This shell holds a child's right foot in a powered ankle brace and passes push-off to the ground inside a shoe. Datum: the middle of the ankle axis, 62 mm above the sole's underside.

- Foot: shape from a scan, another for each of 20 a year.
- Hinge: two flexible links, 11 mm wide and 4 mm thick, backs 34.2 mm to each side. Their lower eyes, 11 mm below the axis, take M4 screws; a driver must reach both ankles. Their upper eyes carry the calf shell, whose edge lies 2 mm above this shell's rim at the axis; it swings 22.3° toes down and 17.7° toes up.
- Heel bracket: pin 71.5 mm behind, 3 above, 3 to the left. Its curved blade, 24 wide, 31 tall, 5.3 mm thick, top leaning 12° forward; front radius 20 mm, 29 mm ahead of the pin; two M4 threads midway across it, 15.5 and 26 mm below its top. The blade's middle lies 4.5 mm to the right of the pin's; a stem 15 wide and 8 tall joins them, flush with the blade's top and left edge.
- Loads: 330 N up at the pin each step, 700 N on the toes-up stop, 1,400 N in a stumble; at the ball of the foot, 125 mm ahead, 190 N at push-off, 395 N on the stop and 790 N in a stumble.
- Width at the ankle: 90 mm.
- Skin contact, sweat.

Every foot differs, so the shell is printed in PA12 straight from the scan, then tumbled so that its rims are kind to skin.

The sole is 5 mm thick and thins into 3.2 mm sides between 3 and 20 mm height. A flat sole of 3.2 mm would see (5 / 3.2)² = 2.4 times the bending stress at push-off. A stumble is too much even for 5 mm: 20 mm behind the ball of the foot the sides are too low to help, and 790 N on a strip 70 mm wide gives 790 × 20 / (70 × 5² / 6) = 54 MPa, where printed PA12 bears about 48 MPa. The sole must grow to 8 mm, which brings this down to 21 MPa. The 3 mm go underneath, so that foot and rim stay where they are, and the underside then lies 65 mm below the axis. The rim falls from the ankle to 5.5 mm at the toes, which leaves the forefoot open.

The bracket's blade drops from above into a pocket with 0.2 mm of room behind it. Epoxy fills that room, so wall bears on both its faces, and holds a printed cap that closes the pocket flush with the rim. Two countersunk holes from inside pin it against the upward pull.

Ovals 40 mm out from the middle cover the hinge links and keep the ankle 80 mm wide. The outer ankle has a blind seat for a headed insert. The inner ankle's screw hole runs right through, and a straight driver reaches the outer screw through it.

The part in FreeCAD (millimetres):

```python
"""Foot shell: x to the toes, y to the left, z up from the sole's underside. The brief's datum lies at ANKLE."""

import math
import FreeCAD as App
import Part
from FreeCAD import Vector

ANKLE = Vector(-4.5, -3, 62)  # midway between the flexures
HEEL_PIN = Vector(-76, 0, 65)
HEEL_TILT = 12  # the heel bracket stands square to the heel cup
HEEL = App.Placement(HEEL_PIN, App.Rotation(Vector(0, 1, 0), HEEL_TILT))  # origin on the heel pin, x along the stem
CLEAR = {2: 2.4, 3: 3.4, 4: 4.5}
SINK = {3: 6.72, 4: 8.96}
INSERT_L, INSERT_ROOM = 4, 0.5  # heat-set brass inserts, and the room under them
ANKLE_INSERT_D, ANKLE_INSERT_HEAD = 5.6, (8, 0.8)  # the flexure's eye bears on this head, so the screw doesn't draw the insert out
PRINT_GAP = 0.2
FOOT_WALL = 3.2
SOLE_T, SOLE_BLEND = 5, (3, 20)  # the sole carries push-off to the ball of the foot, and thins into the sides between these heights
HEEL_WALLS = {0: 7.8, 1: 5.8, 2: 4.2, 15: 4, 16: 4.2}  # at the rear ribs, where the heel's seat runs into the sole
FOOT_TOP = 70
FOOT_RIBS = [  # round the foot from the heel by the outer side: edge of the sole, widest point, place at FOOT_TOP
    ((-43, -6), (-62, -4, 25), (-53, -4)), ((-40, -18), (-54, -24.5, 21), (-45.5, -21)), ((-26, -27), (-32, -38, 20), (-26, -33)),
    ((0, -31), (0, -42, 19), (0, -35)), ((30, -35), (30, -46, 18), (30, -37)), ((65, -51), (65, -61, 16), (65, -46)),
    ((100, -57), (100, -68, 14), (100, -58)), ((135, -61), (140, -72, 14), (137, -66)), ((153, -46), (163, -53, 14), (159, -50)),
    ((163, -19), (174, -17, 14), (170, -17)), ((152, -1), (159, 10, 14), (156, 6)), ((120, 4), (120, 15, 14), (120, 9)),
    ((80, -3), (80, 15, 22), (80, 12)), ((40, -4), (40, 24, 32), (40, 22)), ((2, 7), (2, 30, 30), (2, 29.5)),
    ((-24, 12), (-28, 26, 26), (-25, 26)), ((-39, 6), (-48.5, 14, 26), (-42.5, 13))]
HEEL_RIM = [(-66, 62.5), (-40, 63), (-20, 62.5), (-4.5, 61), (8, 58.5)]
TOE_RIM = 5.5
OUTER_RIM = [(8, 58.5), (23, 50), (36, 42), (51, 34.5), (66, 26), (78, 17), (90, 9.5), (102, 6.3), (118, TOE_RIM)]
INNER_RIM = [(8, 58.5), (30, 51), (52, 41), (71, 31), (90, 16.5), (105, 9.5), (132, TOE_RIM)]
FOOT_MIDDLE, FOOT_END = -12, 190
BULGE_OUT, BULGE_RISE, BULGE_FLAT, BULGE_ROOT_R = 40, 1.5, 2, 2
BULGE_FLANK, BULGE_BLEND = (9.5, 35.5), (14, 31)  # across from the flexure's middle, and out from the ankle's
FLEX_SEAT, FLEX_T, FLEX_W, FLEX_EYE = 34.2, 4, 11, 11  # size of the flexure
FLEX_WAIST, FLEX_WAIST_L, FLEX_WAIST_OUT = 9, 10, 3.3  # its waist lies in the gap, and its shoulders bear on a ledge in each shell
FLEX_HOLE, FLEX_HEAD_OUT = 5.2, 38.4  # the inner ankle's screws go in from outside, and their holes let the tools through to the outer ankle
CLEVIS_L = 13
STEM_W, STEM_H = 15, 8
HEEL_APEX = -4.5  # the heel cup is deepest so far across from the stem
BLADE_BACK, BLADE_FRONT, HEEL_FACE = (23.7, 17), (29, 20), (32.3, 20)  # apex and radius of the blade's faces, and of the wall's inside
BLADE_W, BLADE_LOW, BLADE_ROOT_R, BLADE_UNDER_R, BLADE_TIP_R = STEM_W - 2 * HEEL_APEX, -31, 3.1, 3, 1.6
BLADE_SCREWS, BLADE_SCREW_L = [Vector(HEEL_FACE[0] - 0.1, HEEL_APEX, z) for z in (-15.5, -26)], 8  # they pin the blade against the strut's pull
HEEL_SEAT_ARC, HEEL_RUN_OUT = 80, 45  # the wall keeps its thickness round the blade right up to the rim
FORWARD = Vector(1, 0, 0)
LEFT = Vector(0, 1, 0)


def turned(points):
    """A solid of revolution about z through (radius, z) points."""
    outline = Part.makePolygon([Vector(r, 0, z) for r, z in points + points[:1]])
    return Part.Face(outline).revolve(Vector(0, 0, 0), Vector(0, 0, 1), 360)


def sunk_hole(d, clear, well, deep):
    """Room for a countersunk screw whose head's top lies on z = 0, with a well above it."""
    return turned([(0, deep), (well / 2, deep), (well / 2, (well - SINK[d]) / 2), (clear / 2, (clear - SINK[d]) / 2), (clear / 2, -deep), (0, -deep)])


def facing(at, way):
    """A place whose z points that way."""
    return App.Placement(at, App.Rotation(Vector(0, 0, 1), way))


def skin(rings, wall=None):
    """A smooth solid through rings of points; with a wall for each point, the room inside it. The first and last rings stay flat."""
    guide = rings[len(rings) // 2]
    steps = [0.0]
    for a, b in zip(guide, guide[1:] + guide[:1]):
        steps.append(steps[-1] + (b - a).Length)
    wires = []
    for i, points in enumerate(rings):
        below, above = rings[max(i - 1, 0)], rings[min(i + 1, len(rings) - 1)]
        moved = []
        for k, point in enumerate(points):
            inward = (above[k] - below[k]).cross(points[(k + 1) % len(points)] - points[k - 1]).normalize()
            if i == 0 and point.z < 1:  # the sole
                inward = Vector(0, 0, 1)
            elif i in (0, len(rings) - 1):
                inward = Vector(inward.x, inward.y, 0)
            moved.append(point + inward * wall(point, k) if wall else point)
        curve = Part.BSplineCurve()
        curve.interpolate(Points=moved, PeriodicFlag=True, Parameters=steps)
        wires.append(Part.Wire([curve.toShape()]))
    return Part.makeLoft(wires, True, False, False, 8)


def foot_wall(point, rib):
    share = min(max((point.z - SOLE_BLEND[0]) / (SOLE_BLEND[1] - SOLE_BLEND[0]), 0), 1)
    return SOLE_T + (HEEL_WALLS.get(rib, FOOT_WALL) - SOLE_T) * share * share * (3 - 2 * share)


def bezier(*poles):
    curve = Part.BezierCurve()
    curve.setPoles(list(poles))
    return curve.toShape()


def foot_form(wall=None):
    ribs = []
    for sole, wide, top in FOOT_RIBS:
        sole, wide, top = Vector(*sole), Vector(*wide), Vector(top[0], top[1], FOOT_TOP)
        out, up = Vector(wide.x, wide.y, 0) - sole, Vector(0, 0, 1)
        rib = Part.Wire([bezier(sole, sole + out * 0.55 + up * (0.04 * out.Length), wide - up * (0.55 * wide.z), wide),
                         bezier(wide, wide + up * ((FOOT_TOP - wide.z) / 2), top)])
        ribs.append(rib.discretize(25))
    return skin([list(points) for points in zip(*ribs)], wall)


def ankle_side(side, out):
    """The place of a flexure, so far out from the middle of the ankle; its z points to the leg and its y up."""
    return App.Placement(ANKLE + Vector(0, side * out, 0), App.Rotation(Vector(side, 0, 0), Vector(0, 0, 1), Vector(0, -side, 0)))


def tangent_arc(start, end, tangent):
    """An arc that leaves its start along a unit tangent, and its tangent at the end."""
    chord = end - start
    way = Vector(chord).normalize()
    between = tangent + way
    middle = start + between * (chord.Length / between.Length ** 2)
    return Part.Arc(start, middle, end).toShape(), way * (2 * tangent.dot(way)) - tangent


def ankle_bulges():
    """The ovals over the flexures: a crown that runs out into the wall by a hollow blend."""
    crown, flank_end, blend_end = Vector(BULGE_FLAT, BULGE_OUT, 0), Vector(*BULGE_FLANK), Vector(*BULGE_BLEND)
    flank, way = tangent_arc(crown, flank_end, Vector(1, 0, 0))
    blend, way = tangent_arc(flank_end, blend_end, way)
    rest = Part.makePolygon([blend_end, blend_end + way * 6, Vector(0, BULGE_OUT / 2, 0), Vector(0, BULGE_OUT, 0), crown])
    half = Part.Face(Part.Wire(rest.Edges + [flank, blend]))
    upper = half.translated(Vector(0, 0, FLEX_EYE)).revolve(Vector(0, 0, FLEX_EYE), Vector(0, -1, 0), 180)
    lower = upper.mirror(Vector(0, 0, 0), Vector(0, 0, 1))
    front = half.translated(Vector(0, 0, -FLEX_EYE)).extrude(Vector(0, 0, 2 * FLEX_EYE))
    rear = front.mirror(Vector(0, 0, 0), Vector(1, 0, 0))
    bulge = upper.multiFuse([lower, front, rear]).removeSplitter()
    return [bulge.transformed(App.Placement(ANKLE + Vector(0, 0, BULGE_RISE), App.Rotation(Vector(0, 0, 1), turn)).toMatrix())
            for turn in (0, 180)]


def flexure_pockets(end):
    """Both pockets, and at their upper (1) or lower (-1) end a blind hole for an insert on the right, and a screw's hole on the left."""
    r = FLEX_W / 2 + PRINT_GAP
    slot = Part.Face(Part.Wire([
        Part.LineSegment(Vector(r, -FLEX_EYE, 0), Vector(r, FLEX_EYE, 0)).toShape(),
        Part.Arc(Vector(r, FLEX_EYE, 0), Vector(0, FLEX_EYE + r, 0), Vector(-r, FLEX_EYE, 0)).toShape(),
        Part.LineSegment(Vector(-r, FLEX_EYE, 0), Vector(-r, -FLEX_EYE, 0)).toShape(),
        Part.Arc(Vector(-r, -FLEX_EYE, 0), Vector(0, -FLEX_EYE - r, 0), Vector(r, -FLEX_EYE, 0)).toShape()]))
    slot = slot.extrude(Vector(0, 0, 3 * FLEX_T))
    width, length, out = FLEX_WAIST + 1, FLEX_WAIST_L + PRINT_GAP, FLEX_WAIST_OUT + 0.5
    waist = Part.makeBox(width, length, out, Vector(-width / 2, -length / 2, -out))
    parts = []
    for side in (-1, 1):
        seat = ankle_side(side, FLEX_SEAT).toMatrix()
        parts += [slot.transformed(seat), waist.transformed(seat)]
    seat, eye, down = ankle_side(-1, FLEX_SEAT).toMatrix(), Vector(0, end * FLEX_EYE, 0), Vector(0, 0, -1)
    parts.append(Part.makeCylinder(ANKLE_INSERT_D / 2, INSERT_L + INSERT_ROOM, eye, down).transformed(seat))
    parts.append(Part.makeCylinder(ANKLE_INSERT_HEAD[0] / 2 + PRINT_GAP, ANKLE_INSERT_HEAD[1], eye, down).transformed(seat))
    place = facing(ANKLE + Vector(0, FLEX_HEAD_OUT, end * FLEX_EYE), LEFT)
    parts.append(sunk_hole(4, FLEX_HOLE, SINK[4], 5).transformed(place.toMatrix()))
    return parts


def heel_round(apex, radius, y):
    """The point at y on a circle in the heel bracket's plan that follows the heel cup."""
    return Vector(apex + radius - math.sqrt(radius ** 2 - (y - HEEL_APEX) ** 2), y, 0)


def rounding(middle, radius, way, centre):
    """Three points of a corner's arc, from the side that lies that way to the side towards a centre."""
    across = (centre - middle).normalize()
    return [middle + way * radius, middle + (way + across).normalize() * radius, middle + across * radius]


def stem_plan(gap):
    """Stem and blade seen from above, flush on the left; with a gap, their pocket. The screws draw the blade's front against the wall."""
    side, far = STEM_W / 2 + gap, HEEL_APEX - BLADE_W / 2 - gap
    apex, radius = BLADE_BACK[0] - gap, BLADE_BACK[1] + gap
    back, front = Vector(sum(BLADE_BACK), HEEL_APEX, 0), Vector(sum(BLADE_FRONT), HEEL_APEX, 0)
    r, tip = BLADE_ROOT_R - gap, BLADE_TIP_R
    root = rounding(heel_round(apex - r, radius + r, -side - r), r, Vector(0, 1, 0), back)
    right_tip = rounding(heel_round(BLADE_FRONT[0] - tip, BLADE_FRONT[1] + tip, far + tip), tip, Vector(0, -1, 0), front)
    left_tip = rounding(heel_round(BLADE_FRONT[0] - tip, BLADE_FRONT[1] + tip, side - tip), tip, Vector(0, 1, 0), front)
    corner = heel_round(apex, radius, far)
    stem = Part.makePolygon([left_tip[0], Vector(CLEVIS_L, side, 0), Vector(CLEVIS_L, -side, 0), root[0]])
    blade = [
        Part.Arc(root[0], root[1], root[2]),
        Part.Arc(root[2], heel_round(apex, radius, (root[2].y + far) / 2), corner),
        Part.LineSegment(corner, right_tip[0]),
        Part.Arc(right_tip[0], right_tip[1], right_tip[2]),
        Part.Arc(right_tip[2], Vector(BLADE_FRONT[0], HEEL_APEX, 0), left_tip[2]),
        Part.Arc(left_tip[2], left_tip[1], left_tip[0])]
    return Part.Face(Part.Wire(stem.Edges + [curve.toShape() for curve in blade]))


def stem_and_blade(gap, top):
    """With a gap and a top above the rim, their room in the shell."""
    radius, blend, under, low = BLADE_BACK[1] + gap, BLADE_UNDER_R - gap, -STEM_H - gap, BLADE_LOW - gap
    start, end = Vector(radius, 0, under - blend), Vector(radius + blend, 0, under)
    middle = Vector(radius + blend * (1 - math.sqrt(0.5)), 0, under - blend * (1 - math.sqrt(0.5)))
    lower = Part.makePolygon([Vector(0, 0, low), Vector(radius, 0, low), start])
    upper = Part.makePolygon([end, Vector(2 * radius, 0, under), Vector(2 * radius, 0, top), Vector(0, 0, top), Vector(0, 0, low)])
    half = Part.Face(Part.Wire(lower.Edges + [Part.Arc(start, middle, end).toShape()] + upper.Edges))
    rounded = half.revolve(Vector(0, 0, 0), Vector(0, 0, 1), 360)
    part = stem_plan(gap).translated(Vector(0, 0, top)).extrude(Vector(0, 0, low - top))
    return part.common(rounded.translated(Vector(sum(BLADE_BACK), HEEL_APEX, 0))).removeSplitter()


def heel_seat():
    """All that lies behind the heel's smooth inside: round in the middle, and running straight out into the plain wall."""
    turn = math.radians(HEEL_SEAT_ARC / 2)
    x, y = sum(HEEL_FACE) - HEEL_FACE[1] * math.cos(turn), HEEL_FACE[1] * math.sin(turn)
    far_x, far_y = x + HEEL_RUN_OUT * math.sin(turn), y + HEEL_RUN_OUT * math.cos(turn)
    start, end = Vector(x, HEEL_APEX + y, -FOOT_TOP), Vector(x, HEEL_APEX - y, -FOOT_TOP)
    arc = Part.Arc(start, Vector(HEEL_FACE[0], HEEL_APEX, -FOOT_TOP), end).toShape()
    rest = Part.makePolygon([end, Vector(far_x, HEEL_APEX - far_y, -FOOT_TOP), Vector(0, HEEL_APEX - far_y, -FOOT_TOP),
                             Vector(0, HEEL_APEX + far_y, -FOOT_TOP), Vector(far_x, HEEL_APEX + far_y, -FOOT_TOP), start])
    part = Part.Face(Part.Wire([arc] + rest.Edges)).extrude(Vector(0, 0, 2 * FOOT_TOP))
    return part.transformed(HEEL.toMatrix())


def rim_curve(points):
    curve = Part.BSplineCurve()
    curve.interpolate([Vector(x, FOOT_MIDDLE, z) for x, z in points])
    return curve.toShape()


def foot_blank():
    """The foot shell trimmed to its rim, without pockets and holes."""
    room = foot_form(foot_wall).cut(heel_seat())
    shell = foot_form().multiFuse(ankle_bulges())
    # the bulges' roots, without the seam at the heel and the edges of the sole and the top
    roots = [e for e in shell.Edges if isinstance(e.Curve, Part.BSplineCurve)
             and e.CenterOfMass.x > -40 and SOLE_T < e.CenterOfMass.z < FOOT_TOP - 0.5]
    shell = shell.makeFillet(BULGE_ROOT_R, roots)
    shell = shell.cut(room)
    above = []
    for rim, way in ((OUTER_RIM, 1), (INNER_RIM, -1)):
        corners = [rim[-1], (FOOT_END, rim[-1][1]), (FOOT_END, 100), (HEEL_RIM[0][0], 100), HEEL_RIM[0]]
        rest = Part.makePolygon([Vector(x, FOOT_MIDDLE, z) for x, z in corners])
        face = Part.Face(Part.Wire([rim_curve(HEEL_RIM), rim_curve(rim)] + rest.Edges))
        above.append(face.extrude(Vector(0, -way * 80, 0)))
    return shell.cut(above[0].fuse(above[1]).removeSplitter())


shell = foot_blank()
shell = shell.cut(flexure_pockets(-1))
shell = shell.cut(stem_and_blade(PRINT_GAP, STEM_H).transformed(HEEL.toMatrix()))
screw = sunk_hole(4, CLEAR[4] - 0.3, SINK[4], BLADE_SCREW_L + 0.5)
shell = shell.cut([screw.transformed((HEEL * facing(place, FORWARD)).toMatrix()) for place in BLADE_SCREWS])

result = shell
Part.show(result)
```
